The left end of a hand-fed milling table needs a piece that closes the open trough in its top and ends the table's travel by meeting the end face of the saddle below. Measured from the table's sliding face, the table's end is 92 mm wide and reaches 31 mm up, with two M6 threads 6.5 mm up and 37 mm either side of the middle; solid iron in the saddle's end begins 11.5 mm down and 10.5 mm either side of the middle, with a screw channel between. A user who puts 50 N on the handwheel's crank, at a radius of 36 mm on a screw with 1.5 mm lead and about 20% efficiency, winds the table against this stop with 1,500 N, among swarf and oil; nothing may stand beyond the table's top or sides, and 3,000 are needed a year.

The job is a flat plate with a tongue that hangs down far enough to find iron. I cut it from 6 mm mild steel plate by laser, drill the two 6.6 mm holes and powder-coat it. No face needs machining.

The upper part is 90 mm wide and ends 1 mm below the table's top, so it covers the trough to within 1 mm of its rim. A plate as wide and as high as the table would leave no room for the coat, about 0.1 mm thick, or for the 0.3 mm that the plate can shift on its screws: it could stand about 0.4 mm beyond the table's top and sides. Set in by 1 mm at the top and at each side, it stays at least 0.6 mm inside them. The tongue is 40 mm wide and ends 13.5 mm below the sliding face, which gives 2 mm of overlap with the saddle on each side of the screw channel. The two patches come to about 2 × 9.5 × 2 = 38 mm², so 1,500 N presses them with 39 MPa.

The same force bends the tongue at its root: 1,500 N × 13 mm over 40 × 6²/6 = 240 mm³ is 81 MPa, far below the steel's yield of 235 MPa. Small radii take the sharpness off the corners.

CAD program (build123d, mm):

```python
"""Table end plate. The left end of the table; its tongue meets the saddle.

y points up from the lead screw's axis, 8.5 below the table's sliding face; z = 0 lies on the table's end.
"""

from build123d import *

UP = (0, 0, 1)
CUT = Mode.SUBTRACT
CLEAR = {3: 3.4, 4: 4.5, 5: 5.5, 6: 6.6, 8: 9, 10: 11}
END_TAP_SIZE = 6
TABLE_W = 92
TABLE_H = 31
X_SCREW_DROP = 8.5
END_PLATE_T = 6
END_PLATE_INSET = 1  # from the table's top and sides: room for the coat and for the play on the screws
END_SCREW_Y = 37
END_SCREW_Z = 6.5


def out(distance):
    return Pos(0, 0, distance)


def shifted(places, distance):
    return [place * out(distance) for place in places]


END_HOLES = [Pos(side * END_SCREW_Y, X_SCREW_DROP + END_SCREW_Z, 0) for side in (-1, 1)]


def outline(points, plane=Plane.XY):
    """A polygon; a third number at a corner is its radius."""
    with BuildSketch(plane) as sketch:
        with BuildLine():
            Polyline([p[:2] for p in points], close=True)
        make_face()
        for u, v, *radius in points:
            if radius and radius[0]:
                fillet(sketch.vertices().sort_by_distance((u, v, 0))[0], radius[0])
    return sketch.sketch


def both_sides(points):
    """The right half of an outline, and its mirror image."""
    return [*points, *((-u, *rest) for u, *rest in reversed(points))]


def prism(shape, plane, length, mode, draft, radius):
    """Extrudes a sketch or an outline. With draft it narrows toward its far end, whose edge has this radius."""
    with BuildPart() as form:
        extrude(outline(shape) if isinstance(shape, list) else shape, abs(length), dir=UP, taper=draft)
        if radius:
            fillet(rim(form, -1), radius)
        if length < 0:
            mirror(about=Plane.XY, mode=Mode.REPLACE)
    add(plane * form.part, mode=mode)


def along_z(shape, z0, z1, mode=Mode.ADD, draft=0, radius=0):
    """Extrudes an outline of (x, y)."""
    prism(shape, Plane.XY.offset(z0), z1 - z0, mode, draft, radius)


def rod(d, z0, z1, places=(Pos(),), mode=Mode.ADD):
    with Locations(*shifted(places, (z0 + z1) / 2)):
        Cylinder(d / 2, abs(z1 - z0), mode=mode)


def bore(d, z0, z1, places=(Pos(),)):
    rod(d, z0, z1, places, CUT)


def rim(part, end):
    """The outer edges of the highest (-1) or lowest (0) flat face."""
    return part.faces().filter_by(Plane.XY).sort_by(Axis.Z)[end].outer_wire().edges()


with BuildPart() as plate:
    along_z(both_sides([(20, -5, 1), (20, X_SCREW_DROP + 0.5, 2), (TABLE_W / 2 - END_PLATE_INSET, X_SCREW_DROP + 0.5, 1),
                        (TABLE_W / 2 - END_PLATE_INSET, X_SCREW_DROP + TABLE_H - END_PLATE_INSET, 1)]), 0, END_PLATE_T)
    bore(CLEAR[END_TAP_SIZE], 0, END_PLATE_T, END_HOLES)

result = plate.part
```
